Four of these stand at right angles round the hub of a toy excavator's grab and pick up objects 10 to 40 mm across.

Datum: the hinge, 13 mm from the grab's axis, claw 5° short of fully open.
- Hinge pin: 3 mm in diameter, flatted to 1.9, between cheeks 3.7 apart. The flats line up for fitting only with the claw swung 45° outward. It must go on by hand and not come off in use.
- Links: two plates 3.6 apart, with blind holes of 2.8, 1.2 deep. Their axis lies 9.0 behind the hinge and 13.6 farther out.
- Swing: 25° inward, 5° outward. Opposite tips must then be under 10 and over 40 apart.
- Force at the tip: about 1 N gripping, 10 N if a child holds the claws while they open.
- Blunt tips, for a toy from eight years.
- 200,000 a year.

Everything on the claw is symmetrical about its middle plane, so one two-part injection mould in ABS forms it without slides, pins included.

A curved blade 16 mm wide, 1.5 mm thick in the middle and drafted to 1.1 at its side edges, holds the object. A back band and a 1.6 mm web behind it make a deep, light section against the 10 N. Over the last 8 mm, band and blade run together. This makes the tip solid and avoids a thin fin of steel in the mould. The end is about 4 mm wide and blunt.

The tip lies 38 mm from the hinge. Opposite tips then open to 45 mm and close to 6 mm.

The hinge is an open knuckle with a 3.2 mm bore and a 2.1 mm mouth. The mouth passes over the pin's 1.9 mm flats at 45° and nowhere else, so once it is swung in, the claw can't come off. On the ear stand two 2.6 mm pins, one for each link plate.

The part in build123d (millimetres):

```python
"""Claw, drawn 5° short of fully open. x runs along the grab's axis toward the tips, y outward from that axis; the hinge lies at HINGE, not at the origin."""

import math
from build123d import *

DRAFT = 0.6
ROUND_DRAFT = 1.5
PLAY = 0.2  # across every pivot and loose seat
HINGE = (112.5, 13)
EAR = (103.5, 26.6)
CLAW_PIN = 2.6
LUG_W = 3.4
KNUCKLE_R = 3
LINK_T = 2
HINGE_PIN = 3
HINGE_FLATS = 1.9
BLADE_IN = [(113, 19.2), (131, 24.4), (149.5, 19.4)]
BLADE_OUT = [(112.2, 20.5), (131, 25.9), (149.9, 20.5)]
SPINE_OUT = [(107.3, 28.1), (129, 32), (149.9, 20.4)]
SPINE_IN = [(108.1, 26.7), (129, 30.5), (141.8, 25.3)]
SPINE_FOOT = (141.8, 23.6)  # from here to the tip the band is solid with the blade
BLADE_PLAN = [(111.5, 2.2), (116.5, 8.1, 8), (138, 8.1, 20), (151, 1.5)]
SPINE_PLAN = [(105, 2.8), (139, 2.8, 30), (151, 1.2)]
CLAW_WEB = [(116, 21.6), (124, 24.7), (133, 25.3), (145.5, 21.9), (143, 25.2), (137, 29), (129, 31.3), (122, 31.6), (116, 30.7)]


def polar(length, angle, start=(0, 0)):
    return start[0] + length * math.cos(math.radians(angle)), start[1] + length * math.sin(math.radians(angle))


def bearing(a, b):
    return math.degrees(math.atan2(b[1] - a[1], b[0] - a[0]))


def both_sides(points):
    return [*points, *((p[0], -p[1], *p[2:]) for p in reversed(points))]


def outline(points):
    """A face through corners (x, y) or (x, y, radius)."""
    corners, edges, ends = [Vector(*p[:2]) for p in points], [], []
    for k, (p, at) in enumerate(zip(points, corners)):
        back, on = (corners[k - 1] - at).normalized(), (corners[(k + 1) % len(points)] - at).normalized()
        if len(p) > 2:
            half = math.acos(back.dot(on)) / 2
            leg = p[2] / math.tan(half)
            ends.append((at + back * leg, at + (back + on).normalized() * (p[2] / math.sin(half) - p[2]), at + on * leg))
        else:
            ends.append((at, None, at))
    for before, (start, middle, end) in zip([ends[-1], *ends], ends):
        edges.append(Edge.make_line(before[2], start))
        if middle is not None:
            edges.append(Edge.make_three_point_arc(start, middle, end))
    return upward(Face(Wire(edges)))


def upward(face):
    return face if face.normal_at().Z > 0 else Face(Wire([e.reversed() for e in reversed(face.outer_wire().order_edges())]))


def between(arc, other, corners=()):
    """The face between two arcs; corners lie between their first ends."""
    ends = [Edge.make_line(a, b) for a, b in zip([arc[0], *corners, arc[2]], [*corners, other[0], other[2]]) if math.dist(a, b) > 0]
    return upward(Face(Wire([Edge.make_three_point_arc(*arc), Edge.make_three_point_arc(*other), *ends])))


def disc(at, d):
    return Face(Wire.make_circle(d / 2, Plane(origin=(*at, 0))))


def rect(x0, y0, x1, y1, r=0):
    return outline([(x, y, r) if r else (x, y) for x, y in ((x0, y0), (x1, y0), (x1, y1), (x0, y1))])


def oblong(a, b, d):
    angle = bearing(a, b)
    arcs = [[polar(d / 2, angle + turn + k * 90, end) for k in (-1, 0, 1)] for end, turn in ((b, 0), (a, 180))]
    return between(arcs[0], arcs[1][::-1])


def inset(face, by):
    return upward(Face(face.outer_wire().offset_2d(-by, kind=Kind.INTERSECTION)))


def tapered(face, height, narrower):
    edge = face.edges()[0]
    if edge.is_closed and edge.geom_type == GeomType.CIRCLE:
        return Solid.make_cone(edge.radius, edge.radius - narrower, abs(height), Plane(origin=edge.arc_center, x_dir=(1, 0, 0), z_dir=(0, 0, height)))
    return Solid.make_loft([face.outer_wire(), inset(face, narrower).moved(Pos(0, 0, height)).outer_wire()], ruled=True)


def prism(sketch, z0, z1, taper=None, plane=Plane.XY):
    """A sketch extruded from z0 to z1, narrowing on the way; what is higher than 3 gets the usual draft."""
    if taper is None:
        taper = DRAFT if abs(z1 - z0) > 3 else 0
    faces = sketch if isinstance(sketch, list) else [sketch]
    solids = [tapered(f, z1 - z0, abs(z1 - z0) * math.tan(math.radians(taper))) if taper else Solid.extrude(f, (0, 0, z1 - z0)) for f in faces]
    return [s.moved(plane.location * Pos(0, 0, z0)) for s in solids]


def pocket(*args, **named):
    add(prism(*args, **named), mode=Mode.SUBTRACT)


def pad_both(sketch, half, **named):
    """A sketch extruded to both sides of the parting."""
    add([*prism(sketch, 0, half, **named), *prism(sketch, 0, -half, **named)])


(x, y), throat = HINGE, HINGE_FLATS + PLAY
arm = outline([(x - KNUCKLE_R + 0.4, y), (x + KNUCKLE_R - 0.4, y), (x + 3.2, 21.3), (x - 1, 22.5), polar(2, 20, EAR), polar(2.6, 215, EAR), (x - 3.5, 19)])
in_plan = lambda plan: prism(outline(both_sides(plan)), 0, -40, 0, Plane.XZ)[0]
with BuildPart() as claw:
    # blade, straight across so that it leaves a two-part mould
    pad_both(between(BLADE_IN, BLADE_OUT), 8.5, taper=ROUND_DRAFT)
    add(in_plan(BLADE_PLAN), mode=Mode.INTERSECT)
    # spine: back band, web and rib
    add(prism(between(SPINE_OUT[::-1], SPINE_IN[::-1], [SPINE_FOOT]), -3, 3, 0)[0] & in_plan(SPINE_PLAN))
    pad_both(outline(CLAW_WEB), 0.8)
    pad_both(rect(131, 25.3, 132.2, 30.8), 2.2)
    # arm with the ear's pins and the open knuckle for the hub's pin
    pad_both([arm, disc(HINGE, 2 * KNUCKLE_R), disc(EAR, 6), oblong(EAR, (108.6, 27.8), 2.6)], LUG_W / 2)
    pad_both(disc(EAR, CLAW_PIN), LUG_W / 2 + LINK_T - 0.8, taper=0)
    mouth = outline([(x - throat / 2, y), (x - throat / 2, y - 2.2), (x - 1.5, y - 3.2), (x + 1.5, y - 3.2), (x + throat / 2, y - 2.2), (x + throat / 2, y)])
    pocket([disc(HINGE, HINGE_PIN + PLAY), mouth], -LUG_W / 2, LUG_W / 2, 0)

result = claw.part
```
